A brush motor on a washing robot sits in the spray of its own nozzles. It is sealed, but a shield should keep jets off the joints in its housing.

Datum: the motor's flange face and axis.
- Motor: 72 mm across, 295 mm long, with joints in its housing 14, 82, 100 and 250 mm behind the flange.
- A 19 mm tube runs alongside, 52 mm from the axis, and passes through the shield.
- The cable gland, 19 mm across flats, stands out 270 mm behind the flange, 60 degrees round from the tube. It must be tightened with the shield on.
- Clamps on the tube fill the first 16 mm behind the flange.
- Two 25 mm knobs, 52 mm from the axis and 120 degrees to each side of the tube, reach back 43 mm.
- The shield must go on and off with the motor's lead in place.
- Sun, water and mild cleaners. No load.
- 200 a year, so no mould.

The lead stays in place, so a closed sleeve can't go on. A sheet laid round motor and tube can. I use 1 mm PP, which water and cleaners don't harm. Sun ages it, but a new sheet is cheap. It is laser-cut with its holes and bent hot over a simple form.

The section wraps the motor, runs straight to the tube, turns round it and comes back. Both edges then stand up as a 10 mm seam, closed by three rivets 120 mm apart. Drilling those out opens the shield again. The seam lies 140 degrees from the tube, where it passes beside the nearer knob.

It starts 28 mm behind the flange, clear of the clamps, and is 300 mm long. That carries it 33 mm past the motor's end, so the rear joint is covered too. The front joint is not: it lies 14 mm ahead of the shield's edge, in the jets, and the clamps keep the sheet from reaching it. So I seal this joint with two turns of self-fusing silicone tape, 25 mm wide and 0.5 mm thick, wound from the flange back before the motor is mounted. The tape ends 3 mm short of the shield. It adds 1 mm to the motor's radius, and the clamps leave 3 mm there. A 28 mm hole over the gland lets a 19 mm socket through for tightening. The lead's free end is drawn through this hole first, with its plug off.

The model, in FreeCAD:

```python
"""Motor wrap. Blue sheet round the brush motor and the carrying tube.

z runs back along the motor's axis from the wrap's front edge, which lies 28 mm behind the motor's flange.
The seam lies along +x, and the tube 140 degrees round from it.
The motor's front joint lies ahead of the wrap, and is sealed with silicone tape before the motor is mounted.
"""

import math
import FreeCAD as App
import Part
from FreeCAD import Vector

MOTOR_D = 72
GLAND_AT = 270
GLAND_ANGLE = 180
WRAP_FROM, WRAP_L, WRAP_T, GLAND_HOLE = 28, 300, 1, 28  # a 19 mm socket passes the hole
SEAM_ANGLE, SEAM_W, SEAM_GAP, SEAM_BEND_R, SEAM_ROOT, SEAM_RIVET_PITCH = -140, 10, 0.1, 1.5, 6, 120  # the wrap is laid round the motor and riveted shut
RING_R = 52
TUBE_ANGLE = 120
RIVET_D = 3

CARRY_HOLE = 19.5


def wrap_way():
    """Where the wrap begins, with its seam along +x, and then (straight, inside radius, turn) all the way round."""
    large, small, root = MOTOR_D / 2, CARRY_HOLE / 2, math.radians(SEAM_ROOT)
    flank = math.degrees(math.acos((large - small) / RING_R))
    centres = large + WRAP_T + SEAM_BEND_R
    flat = (centres * math.sin(root) - SEAM_GAP / 2 - WRAP_T - SEAM_BEND_R) / math.cos(root)
    side = RING_R * math.sin(math.radians(flank))
    return ((centres * math.cos(root) + flat * math.sin(root) + SEAM_W, (SEAM_GAP + WRAP_T) / 2),
            [(SEAM_W, SEAM_BEND_R, SEAM_ROOT - 90), (flat, large, -SEAM_ANGLE - flank - SEAM_ROOT), (side, small, 2 * flank),
             (side, large, 360 + SEAM_ANGLE - flank - SEAM_ROOT), (flat, SEAM_BEND_R, SEAM_ROOT - 90)])


WRAP_START, WRAP_BENDS = wrap_way()
SEAM_T, WRAP_GLAND_ANGLE = 2 * WRAP_T + SEAM_GAP, GLAND_ANGLE - TUBE_ANGLE - SEAM_ANGLE


def sheet_side(offset):
    """The edges of one side of the sheet, offset to the left of its middle line."""
    heading = Vector(-1, 0, 0)
    at = Vector(WRAP_START[0], WRAP_START[1] - offset, 0)
    edges = []
    for straight, radius, turn in WRAP_BENDS:
        bend_from = at + heading * straight
        edges.append(Part.makeLine(at, bend_from))
        left = Vector(-heading.y, heading.x, 0)
        centre = bend_from + left * (math.copysign(radius + WRAP_T / 2, turn) - offset)
        half = App.Rotation(Vector(0, 0, 1), turn / 2)
        middle = centre + half.multVec(bend_from - centre)
        at = centre + half.multVec(middle - centre)
        edges.append(Part.Arc(bend_from, middle, at).toShape())
        heading = half.multVec(half.multVec(heading))
    edges.append(Part.makeLine(at, at + heading * SEAM_W))
    return edges


left_side, right_side = sheet_side(WRAP_T / 2), sheet_side(-WRAP_T / 2)
start = Part.makeLine(right_side[0].Vertexes[0].Point, left_side[0].Vertexes[0].Point)
end = Part.makeLine(left_side[-1].Vertexes[-1].Point, right_side[-1].Vertexes[-1].Point)
profile = Part.Wire(left_side + [end] + right_side[::-1] + [start])
wrap = Part.Face(profile).extrude(Vector(0, 0, WRAP_L))

gland = math.radians(WRAP_GLAND_ANGLE)
holes = [Part.makeCylinder(GLAND_HOLE / 2, MOTOR_D, Vector(0, 0, GLAND_AT - WRAP_FROM),
                           Vector(math.cos(gland), math.sin(gland), 0))]
for k in (-1, 0, 1):
    holes.append(Part.makeCylinder((RIVET_D + 0.1) / 2, SEAM_T,
                                   Vector(WRAP_START[0] - SEAM_W / 2, -SEAM_T / 2, WRAP_L / 2 + k * SEAM_RIVET_PITCH),
                                   Vector(0, 1, 0)))

result = wrap.cut(holes)
Part.show(result)
```
